Link piece between a robot's elbow joint and its forearm. Take as datum the point where the elbow's axis z crosses the forearm's centre line x.

On the joint side a flange of Ø109.8 rests at z = −44, facing up. It has keyholes for twelve M4 hexagon screws on Ø99 that stand in your part, 6.7 deep. On the forearm side a flange of Ø71.8 rests at x = 61, with ten M3 on Ø63, 5.5 deep. Each flange wants a lip round it, 5 and 7 high and Ø115 and Ø76 outside, for the seals, and a 3 mm radial locating screw, 2 and 4 from the seat, toward −x and +z. It enters a notch in the flange, midway between two of the flange's screws.

A bus cable runs through from one side to the other and must not chafe. The load is 50 N m lasting and 204 N m at peak. Students stand next to it. One per arm, 3,000 a year.

A hollow right-angled bend carries the moment with little mass and takes the cable inside. It narrows from Ø115 to Ø76, so each end is flush with its lip, and the outside is rounded all over.

The cavity is wider than both its openings, so no steel core could be drawn. I cast it in A356 in a metal mould round a sand core, then machine the two seats.

The wall is 5, and thins to 4.6 round the outside of the bend. At the small end 204 N m gives 204,000 × 38/706,000 = 11 MPa, so casting sets the wall, not strength. Each seat has a thick ring inside for its threads, 8.55 deep for the M4 and 6.25 for the M3, with room for drill ends below. The rings leave openings of Ø88 and Ø52 for the cable. Their edges inside the bend are rounded to 1 mm, since the loose cable can lie on them and sharp ones would chafe it. The sand core forms both radii. The inner corner of the bend has a radius of 4.

The part in CadQuery (millimetres):

```python
"""Elbow."""

import math
import cadquery as cq

ELBOW_OFFSET = 121.5


def two_sizes(**table):
    return [type("Size", (), dict(zip(table, column))) for column in zip(*table.values())]


LARGE, SMALL = two_sizes(
    neck=(57.5, 38),  # side port
    port=(68, 48.5), floor=(63, 41.5),  # side port's end, its floor
    face=(-77.5, -61), flange_r=(55, 36), flange_t=(6.5, 8.5),  # output flange
    bolt=(4, 3), bolts=(12, 10), bolt_r=(49.5, 31.5), bolt_length=(14, 14),  # keyhole coupling
)
LEAD_IN = 0.5
LOCATOR = 3
LOCATOR_BELOW = 3
ELBOW_END, ELBOW_CROTCH, ELBOW_WALL, ELBOW_FULL = 68, 4, 5, 2.2
ELBOW_EDGE = 1  # radius of the thread rings' edges inside the bend, on which the cable can lie
PITCH = {3: 0.5, 4: 0.7}


def tan(angle):
    return math.tan(math.radians(angle))


def turned(corners):
    """A solid turned about z from the (r, z) corners of its section."""
    return cq.Workplane("XZ").polyline(corners).close().revolve(360, (0, 0, 0), (0, 1, 0))


def drilled_depth(d, depth):
    return depth + 1.6 * PITCH[d]


def tapped_room(d, depth):
    core, bottom = (d - PITCH[d]) / 2, drilled_depth(d, depth)
    return turned([(0, 0), (d / 2, 0), (d / 2, -depth), (core, -depth), (core, -bottom), (0, -bottom - core * tan(20))]).val()


def lip(s):
    return s.port - s.floor


def bolt_depth(s):
    return s.bolt_length - s.flange_t + 1.5 * PITCH[s.bolt]


def throat(s):
    """Radius of the opening inside a ring of coupling screws."""
    return s.bolt_r - 5.5


def locator_hole(s, seat):
    """The screw is only a key: it stops flush, 0.8 short of the notch's end."""
    start = seat.toWorldCoords((s.neck + 1, 0, lip(s) - LOCATOR_BELOW))
    return cq.Workplane(cq.Plane(start, seat.zDir, seat.xDir)).circle(LOCATOR / 2).extrude(-(s.neck - s.flange_r + 1.5))


def coupling_seat(body, s, seat):
    """The female half of a coupling: a lip round a floor at z = 0, a ring of threads, and the locating screw toward +x."""
    r, height = s.flange_r, lip(s)
    recess = turned([(0, 0), (r, 0), (r, height - LEAD_IN), (r + LEAD_IN, height), (0, height)]).val()
    room = tapped_room(s.bolt, bolt_depth(s))
    threads = (
        cq.Workplane(seat)
        .polarArray(s.bolt_r, 180 / s.bolts, 360, s.bolts)
        .eachpoint(lambda spot: room.moved(spot), True)
    )
    return body.cut(cq.Workplane(obj=recess.moved(seat.location))).cut(threads).cut(locator_hole(s, seat))


ELBOW_SEATS = [
    cq.Plane((0, 0, -ELBOW_OFFSET - LARGE.face), (-1, 0, 0), (0, 0, -1)),
    cq.Plane((ELBOW_END - lip(SMALL), 0, 0), (0, 0, 1), (1, 0, 0)),
]
ELBOW_PIVOT = cq.Vector(LARGE.neck + ELBOW_CROTCH, 0, -SMALL.neck - ELBOW_CROTCH)


def elbow_body(wall=0, past=0):
    """A reducing bend, lofted through circles that fan out from the crotch, with a straight piece at each end."""
    wide, high = 2 * LARGE.neck + ELBOW_CROTCH, 2 * SMALL.neck + ELBOW_CROTCH
    circles = []
    for angle in range(0, 91, 15):
        c, n = math.cos(math.radians(angle)), math.sin(math.radians(angle))
        reach = ((abs(c) / wide) ** ELBOW_FULL + (n / high) ** ELBOW_FULL) ** (-1 / ELBOW_FULL)
        centre = ELBOW_PIVOT + cq.Vector(-c, 0, n) * ((reach + ELBOW_CROTCH) / 2)
        plane = cq.Plane(centre, (c, 0, -n), (n, 0, c))
        circles.append(cq.Workplane(plane).circle((reach - ELBOW_CROTCH) / 2 - wall).val())
    bend = cq.Workplane(obj=cq.Solid.makeLoft(circles))
    down = ELBOW_PIVOT.z - ELBOW_SEATS[0].origin.z + lip(LARGE) + past
    out = ELBOW_END - ELBOW_PIVOT.x + past
    lower = cq.Solid.extrudeLinear(bend.faces("<Z").val(), cq.Vector(0, 0, -down))
    side = cq.Solid.extrudeLinear(bend.faces(">X").val(), cq.Vector(out, 0, 0))
    return bend.union(cq.Workplane(obj=lower)).union(cq.Workplane(obj=side))


def elbow_ring(s):
    """The thick ring that takes a coupling's threads."""
    ring = turned([(throat(s), 0), (s.neck - 2, 0), (s.neck - 2, -bolt_depth(s) - 5), (throat(s), -bolt_depth(s) - 3)])
    return ring.edges("%CIRCLE").edges(">>Z[1]").fillet(ELBOW_EDGE)  # the lowest circle is the outer one, inside the wall


elbow = elbow_body().cut(elbow_body(ELBOW_WALL, 1))
for s, seat in zip((LARGE, SMALL), ELBOW_SEATS):
    elbow = elbow.union(cq.Workplane(obj=elbow_ring(s).val().moved(seat.location)))
for s, seat in zip((LARGE, SMALL), ELBOW_SEATS):
    elbow = coupling_seat(elbow, s, seat)

result = elbow
```
